- 70,800 a year are needed, 59 in each vacuum gripper for dusty cartons.
- Job: seal on a carton top up to 6 mm out of flat and carry its share of the load: 160 N on as few as 42 cups, or 3.8 N each. The vacuum is at least 36 kPa.
- Datum: the underside of the carrier sheet, on the hole's axis. The sheet is 3.42 mm thick; the hole is 9.0 mm, with a 0.4 mm chamfer below. There is 12 mm of room above the sheet.
- The goods may lie up to 24 mm below the sheet. The nearest cup axes are 24 mm away.
- An orifice insert sits in the stem: 6.2 mm across, from 6.5 mm below the datum to 3.5 mm above. Its barb is 7 mm across, with its back 4 mm below the datum.
- A dust disc, 19 × 0.4 mm, must sit below the insert and be reachable from the goods' side.
- Staff change the cup by hand from below.

A bellows takes up the uneven top, so I use 2.5 folds, 20 mm across, and make the cup 21 mm high from lip to sheet, or 26.9 mm with its stem and bead. That leaves 4 mm to the next cup. The narrowest fold has an 11.6 mm bore, or 106 mm²; at 36 kPa it lifts 3.8 N, which is the share asked for.

The material is injection-moulded polyurethane of 55 Shore A: soft enough to fold and to blow off the core pin, and resistant to wear on board. The fold walls are about 0.7 mm thick.

The stem is 9.2 mm in the 9.0 mm hole, so it seals by its own squeeze. A 9.8 mm bead above the sheet holds it, and its tapered top leads it in under a thumb. The neck is 12 mm wide and rests against the sheet.

Inside, a 6 mm bore grips the insert, a groove takes its barb, and a shoulder stops it. The lowest fold is slightly narrower than the dust disc and grips its rim.

The part in CadQuery (millimetres):

```python
"""Suction cup. Polyurethane of 55 Shore A. A thumb folds it and presses it into the sheet by its neck, and it is pulled out from below.
The lip is at z = 0 and the stem points up; the sheet's underside, the brief's datum, is at z = 21."""

import cadquery as cq

CUP_D, CUP_H, CUP_NECK, CUP_WAIST, CUP_FOLD, CUP_LIP = 20, 21, 12, 13, 4.7, 0.4
CUP_WALL = 1.6
CUP_BORE = 6
CUP_SEAT = 9
CUP_STEM = 9.2
CUP_BEAD = 9.8
CUP_BEAD_H = 2.5
CUP_THROAT = 5
INSERT_L = 2.5
INSERT_Z = 17
BARB_LAND = 0.5
BARB_H = 1.2
BARB_GROOVE = 6.8
SHEET_T = 3.42


def cup_section():
    """Half the section of a cup: lip, two folds, the neck with the restrictor's shoulder and groove, and the stem and bead that plug into the sheet."""
    crest, waist = CUP_D / 2 + 1.3, CUP_WAIST / 2 - 0.3  # corners before rounding
    zigzag = [(crest if k % 2 else waist, CUP_LIP + (k + 1) * CUP_FOLD / 2 - 0.2) for k in range(4)]
    shoulder, bead = zigzag[-1][1] + 0.6 * CUP_FOLD, CUP_H + SHEET_T
    outer = [*zigzag, (CUP_NECK / 2, shoulder)]
    inner = [(r - CUP_WALL, z) for r, z in reversed(zigzag)]
    points = [
        (CUP_D / 2, CUP_LIP), *outer, (CUP_NECK / 2, CUP_H),
        (CUP_STEM / 2, CUP_H), (CUP_STEM / 2, bead), (CUP_BEAD / 2, bead + 0.2), (CUP_BEAD / 2, bead + 0.7),
        (CUP_SEAT / 2 - 0.3, bead + CUP_BEAD_H), (CUP_BORE / 2, bead + CUP_BEAD_H), (CUP_BORE / 2, INSERT_Z), (BARB_GROOVE / 2, INSERT_Z),
        (BARB_GROOVE / 2, INSERT_Z - BARB_LAND), (CUP_BORE / 2, INSERT_Z - BARB_H), (CUP_BORE / 2, INSERT_Z - INSERT_L),
        (CUP_THROAT / 2, INSERT_Z - INSERT_L), (CUP_THROAT / 2, shoulder + 1.2),
        *inner, (CUP_D / 2 - 0.8, 0), (CUP_D / 2, 0),
    ]
    section = cq.Sketch().polygon([*points, points[0]])
    for (x, z), radius in zip(outer + inner, [0.3, 1, 0.3, 1, 1.5, 0.3, 1, 0.3, 1]):
        section = section.reset().vertices(cq.selectors.NearestToPointSelector((x, z, 0))).fillet(radius)
    return section.reset()


result = cq.Workplane("XZ").placeSketch(cup_section()).revolve(360, (0, 0, 0), (0, 1, 0))
```
